Two batteries stand on the steel deck of a mower that works across 45 degree slopes. A strap over each block holds it down and lengthwise; this piece keeps it from sliding sideways. One stands at each long side of each block, so 1,600 are needed a year.

- Block: 151 mm long, 98 wide, 95 high, 4 kg, plastic case.
- Deck: flat steel, 3 mm thick.
- The inner piece touches the block. The outer one stands 4 mm off and carries a self-adhesive foam pad, 60 x 25 mm, which takes up the block's tolerance.
- Fuse holder: its foot stands 2 mm from the right block's inner piece, on the side away from the block, along the rear 14 mm.
- Side load: 28 N from the slope, and up to 200 N in jolts.
- The block is lifted over it at each battery change.
- Vibration, rain and clippings.

A low upright plate, welded to the deck, is the least that will hold a block sideways. It is laser-cut from 3 mm S235, the deck's own thickness, so the two weld evenly.

The foam pad sets the size. At 80 x 28 mm the plate backs all of its 60 x 25 mm, and it is still under a third of the block's height, so the battery lifts out easily.

If a 200 N jolt acts at the very top, the foot sees 200 x 28 = 5,600 N mm on 80 x 3² / 6 = 120 mm³, or 47 MPa. That is a fifth of the yield.

The weld is weaker than the plate. A raised bead on the block's side would foul the case, so each plate gets a 3 mm fillet on its far side, along the front 60 mm, clear of the fuse holder. Its throat is 2.1 mm, so the same jolt acts on 60 x 2.1² / 6 = 44 mm³ and makes 127 MPa. That is just over half the yield, but the block pushes the plate over toward this fillet and pulls its root open, where vibration would start a crack.

So the square foot as drawn is not enough. Its edge on the block's side must be bevelled 2 mm before welding, filled along the same 60 mm and ground flush. The two beads then hold the foot through its full 3 mm: the jolt acts on 60 x 3² / 6 = 90 mm³ and makes 62 MPa, about a quarter of the yield, and no open root is left in tension. That leaves room for vibration.

The upper corners are rounded to 6 mm, so they do not catch the plastic case or a hand. The plate has no holes or bends, and the same one serves both sides.

The model, in build123d:

```python
"""Battery stop, drawn lying flat: its foot on the deck is y = 0, y points up, and z runs through its thickness from the middle."""

import math
from build123d import *

DECK_T = 3
STOP_SIZE = (80, 28)  # welded stops at both sides of each block


def outline(corners):
    """A face through corners (x, y), or (x, y, radius) where one is rounded."""
    points = [Vector(c[0], c[1]) for c in corners]
    if sum(a.cross(b).Z for a, b in zip(points, points[1:] + points[:1])) < 0:
        return outline(corners[::-1])
    ends, edges = [], []
    for k, (corner, p) in enumerate(zip(corners, points)):
        back, on = (points[k - 1] - p).normalized(), (points[(k + 1) % len(points)] - p).normalized()
        radius, half = corner[2] if len(corner) > 2 else 0, math.acos(max(-1, back.dot(on))) / 2
        ends.append((p + back * (radius / math.tan(half)), p + on * (radius / math.tan(half))))
        if radius:
            edges.append(Edge.make_three_point_arc(ends[-1][0], p + (back + on).normalized() * (radius / math.sin(half) - radius), ends[-1][1]))
    edges += [Edge.make_line(a[1], b[0]) for a, b in zip(ends, ends[1:] + ends[:1]) if (a[1] - b[0]).length > 1e-6]
    face = Face(Wire(edges))
    return face if face.normal_at().Z > 0 else -face


long, high = STOP_SIZE
with BuildPart() as stop:
    with BuildSketch():
        add(outline([(-long / 2, 0), (long / 2, 0), (long / 2, high, 6), (-long / 2, high, 6)]))
    extrude(amount=DECK_T / 2, both=True)

result = stop.part
```
